This short shaft in the robot's wrist takes the last axis's drive from a mitre gear to the gear on the tool flange.

All distances run along the shaft from the mitre gears' apex. The mitre gear has a 12 mm bore, ends with its shim at 27.5 mm, and is held by a 4 mm cross pin at 23. Two 6202 bearings (15 × 35 × 11) lie at 27.5 to 38.5 and 40.5 to 51.5. The flange's gear has 55 teeth of module 1.25, 10 mm wide, from 59 to 69, and its axis is 45 mm away. Round the shaft's far end there is a 25 mm bore, 71 mm deep from the apex.

Torque is 6.8 N m rated and 13.6 at the peak, at up to 300 rpm, in grease for life. 12 a year.

A centre distance of 45 mm with 55 teeth leaves 2 × 45 / 1.25 - 55 = 17 teeth. Their root circle is 18.1 mm. A separate pinion on a 15 mm shaft would have 1.6 mm of wall, so teeth and shaft are one piece of 16MnCr5, turned and hobbed.

The teeth run from 58 to 70 mm and cover the mating gear by 1 mm on either side. At 23.75 mm across they fit the 25 mm bore. The neck behind them is 17.5 mm, just under the root, so the hob can run out over it. As the front bearing's shoulder, 17.5 mm is too low: a 6202 asks for 19 mm. With its chamfer, such a shoulder has a flat face only to 16.9 mm, and the ring's own corner may reach 17, so the ring may find no face to stand on. The neck therefore starts with a 19 mm collar, from 51.5 to 52.5 mm, whose flat face reaches 18.4 mm. A 50 mm hob that stops at the end of the teeth clears it by 0.2 mm.

Both bearings go on from the thin end, over the 12 mm seat. At the peak the teeth push with 1.36 kN, 18 mm from the front bearing's middle: 24.5 N m, or 74 MPa in 15 mm. Only the teeth are case-hardened, so the cross-drilled end stays tough. The journal is ground for a light press fit.

CAD program (CadQuery, mm):

```python
"""Lay shaft."""

import math
import cadquery as cq

BALL_BEARINGS = {"6202": (15, 35, 11)}
BEARING_FIT = 0.01  # interference of a bearing's ring
SHIM = 0.5  # a shim pack at its middle thickness; the fitter makes it up of foils from 0.02 to 0.3


def polar(radius, angle):
    return radius * math.cos(math.radians(angle)), radius * math.sin(math.radians(angle))


class Gear:
    """Involute spur teeth, 20 degrees; the first tooth lies on +x."""

    def __init__(self, module, teeth, backlash=0.06):
        self.module, self.teeth, self.backlash = module, teeth, backlash
        self.pitch = module * teeth
        self.outside = self.pitch + 2 * module
        self.root = self.pitch - 2.5 * module

    def half_tooth(self, r):
        """Half the tooth's angle at a radius, in degrees."""
        angle, involute = math.radians(20), lambda a: math.tan(a) - a
        base = self.pitch / 2 * math.cos(angle)
        return math.degrees((math.pi * self.module / 2 - self.backlash) / self.pitch + involute(angle) - involute(math.acos(min(base / r, 1))))

    def gap(self, z):
        """The first tooth space, as an outline at a height."""
        low = self.pitch / 2 * math.cos(math.radians(20))
        radii, step = (low, (2 * low + self.outside / 2) / 3, self.outside / 2 + 0.05), 360 / self.teeth
        left = [polar(r, self.half_tooth(r)) for r in radii]
        right = [polar(r, step - self.half_tooth(r)) for r in radii]
        return (
            cq.Workplane("XY", origin=(0, 0, z))
            .moveTo(*left[0])
            .lineTo(*polar(self.root / 2, self.half_tooth(low)))
            .lineTo(*polar(self.root / 2, step - self.half_tooth(low)))
            .lineTo(*right[0])
            .threePointArc(right[1], right[2])
            .lineTo(*polar(self.outside / 2 + self.module / 2, step / 2))
            .lineTo(*left[2])
            .threePointArc(left[1], left[0])
            .close()
        )


def cut_teeth(body, gear, z0, z1):
    space = gear.gap(z0).extrude(z1 - z0)
    for k in range(gear.teeth):
        body = body.cut(space.rotate((0, 0, 0), (0, 0, 1), 360 * k / gear.teeth))
    return body


LAY_PINION = Gear(1.25, 17, 0.03)
MITRE_BORE = 12
MITRE_PIN = 23
MITRE_HUB = 27.5
SPRING_PIN = 4
LAY_BEARING = BALL_BEARINGS["6202"]
HUB_FRONT = 52
FLANGE_GEAR_X = 59
LAY_JOURNAL = LAY_BEARING[0] + BEARING_FIT
LAY_SHOULDER = HUB_FRONT - SHIM
LAY_COLLAR = (19, LAY_SHOULDER + 1)  # the front bearing stands against it: diameter, z of its top
CHAMFER = 0.3


def make_lay_shaft():
    """From the mitre pair to the flange's gear."""
    c = CHAMFER
    seat, journal, collar = (MITRE_BORE - 0.02) / 2, LAY_JOURNAL / 2, LAY_COLLAR[0] / 2
    neck, tip = 17.5 / 2, LAY_PINION.outside / 2
    z0, z1 = FLANGE_GEAR_X - 1, FLANGE_GEAR_X + 11
    shaft = (
        cq.Workplane("XZ")
        .polyline([
            (0, 12),
            (seat - c, 12),
            (seat, 12 + c),
            (seat, MITRE_HUB),
            (journal - c, MITRE_HUB),
            (journal, MITRE_HUB + c),
            (journal, LAY_SHOULDER),
            (collar - c, LAY_SHOULDER),
            (collar, LAY_SHOULDER + c),
            (collar, LAY_COLLAR[1] - c),
            (collar - c, LAY_COLLAR[1]),
            (neck, LAY_COLLAR[1]),
            (neck, z0),
            (tip - c, z0),
            (tip, z0 + c),
            (tip, z1 - c),
            (tip - c, z1),
            (0, z1),
        ])
        .close()
        .revolve(360, (0, 0, 0), (0, 1, 0))
    )
    shaft = cut_teeth(shaft, LAY_PINION, z0, z1)
    pin_hole = cq.Workplane("YZ", origin=(0, 0, MITRE_PIN)).circle(SPRING_PIN / 2).extrude(MITRE_BORE, both=True)
    return shaft.cut(pin_hole)


result = make_lay_shaft()
```
